- Locks a drop-in fan module into its cage; released with one finger.
- Datum: fan centre line in plan, and the cage's top face.
- Cage: sheet 1 mm thick; the window's edge is 31.3 to the right. The next module's side is 34 to the right.
- Module's box: two blind sockets, 3 mm diameter, at 11 right and 5 to front and rear. Their mouths are 12.5 below the datum, and the fan's flat top is 14 below.
- Opening in the box's lid: from 19 to 31 right, at least 21 wide; the lid is 2 thick.
- The server's cover is 3.3 above the datum.
- Must snap in by itself when the module is pushed down, and survive repeated fan changes.
- Warm air up to 50 °C; flame-retardant; easy to spot.
- Six per server, 1.2 million a year.

Snapping in and letting go both need a springy arm, so I make the latch in one piece of flame-retardant polycarbonate, coloured red to show where to press.

A 1.5 mm foot fills the space between fan and box. Two 2.8 mm pegs locate it in the sockets, so it needs no screw.

The arm rises at the foot's outer end, 18 mm wide and 1.2 thick. Its hook reaches 32.1 mm, which puts 0.8 mm under the cage's sheet with 0.2 mm of play below it. A slope under the hook pushes the arm inward as the module goes down.

To pass the edge, the arm bends 0.8 mm over 10.6 mm. The strain is 1.5 x 1.2 x 0.8 / 10.6² = 1.3%, which I accept for polycarbonate; repeated use is to be tested.

At the top, a tab 10 mm long lies in the lid's opening. A finger pulls it toward the fan's centre, with 1.8 mm of room to move.

The part in CadQuery (millimetres):

```python
"""Fan latch. A sprung arm whose hook catches under the cage's cross bar; its foot is trapped between fan and box.

x = y = 0 is the fan's centre line; z = 0 is the server's underside, so the cage's top face is z = 83.
"""

import cadquery as cq

T = 1
PLAY = 0.2
DRAFT = 0.6
FAN = 60
FAN_Z = 39
FAN_CAGE_Z = (8, 83)
FAN_WINDOW = (31.3, 23)
FAN_PEGS = [(11, -5), (11, 5)]


def pad_both(half, *corners):
    """Drafted both ways from a parting in the middle."""
    return cq.Workplane("XZ").polyline(corners).close().extrude(half, both=True, taper=DRAFT)


foot, top, x = FAN_Z + FAN / 2, FAN_CAGE_Z[1], FAN_WINDOW[0] - 0.3

plate = pad_both(9, (7, foot), (x, foot), (x, foot + 1.5), (7, foot + 1.5))
arm = pad_both(9, (x - 1.2, foot), (x, foot), (x, top + 2), (x - 1.2, top + 2))
tab = pad_both(9, (x - 10.2, top + 0.6), (x, top + 0.6), (x, top + 2), (x - 10.2, top + 2))
# The hook's slope runs on into the arm
hook = pad_both(9, (x - 0.55, top - 5.8), (x + 1.1, top - 1.9), (x + 1.1, top - T - PLAY), (x - 0.55, top - T - PLAY))
pegs = (
    cq.Workplane("XY", origin=(0, 0, foot + 1))
    .pushPoints(FAN_PEGS)
    .circle(2.8 / 2)
    .extrude(4, taper=DRAFT)
)

result = arm.union(plate).union(tab).union(hook).union(pegs)
```
